Mount a small servo on the block that carries a robot's arm. There are two arms, so 2,000 a year.

Seen along the shoulder axis, with heights from that axis: the servo's case is 23.2 high and 12 wide, its centre 5.6 above the axis. Its two ears have holes for M2 screws, 19.6 above and 8.4 below. The ears' front lies 3 mm short of the block's face. The case reaches 5.5 mm past the ears' front, and so 2.5 mm into the block.

The block's face reaches 11 above and below the axis and 12 to each side, with a round opening of 19 in the middle and, for the case, a slot 12.6 wide from there out through the top. M2.5 threads wait in it 8 above the axis, 9 to each side. A frame lies 11 below the axis; keep off it.

The servo can stall at 0.45 N m. A coupling takes up about 0.1 of offset from the axis.

The 3 mm between ears and block is exactly a sheet's thickness, so one flat plate bridges it. I laser-cut it from 5052 aluminium, then drill and tap the holes in a jig.

A window of 23.5 × 12.3 mm lets the case through with 0.15 mm all round. That is a little more than the coupling takes up, so the servo must find its place before the screws are tightened. The ears' screws go into M2 threads in the plate itself, 3 mm deep, which saves nuts; at the lower ear the block leaves no room for one. Two 2.7 mm holes take the screws to the block. They stand 18 mm apart, so a stalled servo loads each with only 450 / 18 = 25 N.

The outline is 24 mm wide over the block and tapers toward the upper ear, where nothing but that ear needs support. Its lower edge ends 10.7 mm below the axis and clears the frame by 0.3 mm.

The model, in CadQuery:

```python
"""Servo plate, lying flat: x is the height above the shoulder axis, y runs to the side, and z from the ears (z = 0) to the block."""

import math
import cadquery as cq


def sin(a):
    return math.sin(math.radians(a))


def cos(a):
    return math.cos(math.radians(a))


SIDES = (-1, 1)
SERVO_L = 23.2
SERVO_W = 12
SERVO_END = 6
EAR_Z = 20.5
EAR_PITCH = 28
BLOCK_IN = 23.5
MOUNT_SCREWS = [(8, s * 9) for s in SIDES]
SERVO_MID = SERVO_L / 2 - SERVO_END
EAR_HOLES = [(SERVO_MID + s * EAR_PITCH / 2, 0) for s in SIDES]


def round_corners(circles):
    """A convex outline round circles (x, y, radius), listed counter-clockwise."""
    normals = []
    for (ax, ay, ar), (bx, by, br) in zip(circles, circles[1:] + circles[:1]):
        normals.append(math.degrees(math.atan2(by - ay, bx - ax) - math.acos((ar - br) / math.hypot(bx - ax, by - ay))))
    outline = cq.Workplane("XY")
    for k, (x, y, r) in enumerate(circles):
        start = normals[k - 1]
        sweep = (normals[k] - start) % 360
        first, middle, last = [(x + r * cos(a), y + r * sin(a)) for a in (start, start + sweep / 2, start + sweep)]
        outline = outline.lineTo(*first) if k else outline.moveTo(*first)
        outline = outline.threePointArc(middle, last)
    return outline.close()


def servo_plate():
    thickness = BLOCK_IN - EAR_Z
    window = (
        cq.Workplane("XY")
        .center(SERVO_MID, 0)
        .rect(SERVO_L + 0.3, SERVO_W + 0.3)
        .extrude(thickness)
        .edges("|Z")
        .fillet(1.6)
    )
    return (
        round_corners([(-8.7, -10, 2), (10, -10, 2), (20.5, -5.5, 3), (20.5, 5.5, 3), (10, 10, 2), (-8.7, 10, 2)])
        .extrude(thickness)
        .cut(window)
    )


result = (
    servo_plate()
    .faces(">Z")
    .workplane(origin=(0, 0, 0))
    .pushPoints(EAR_HOLES)
    .hole(2 * 1)
    .faces(">Z")
    .workplane(origin=(0, 0, 0))
    .pushPoints(MOUNT_SCREWS)
    .hole(2 * 1.35)
)
```
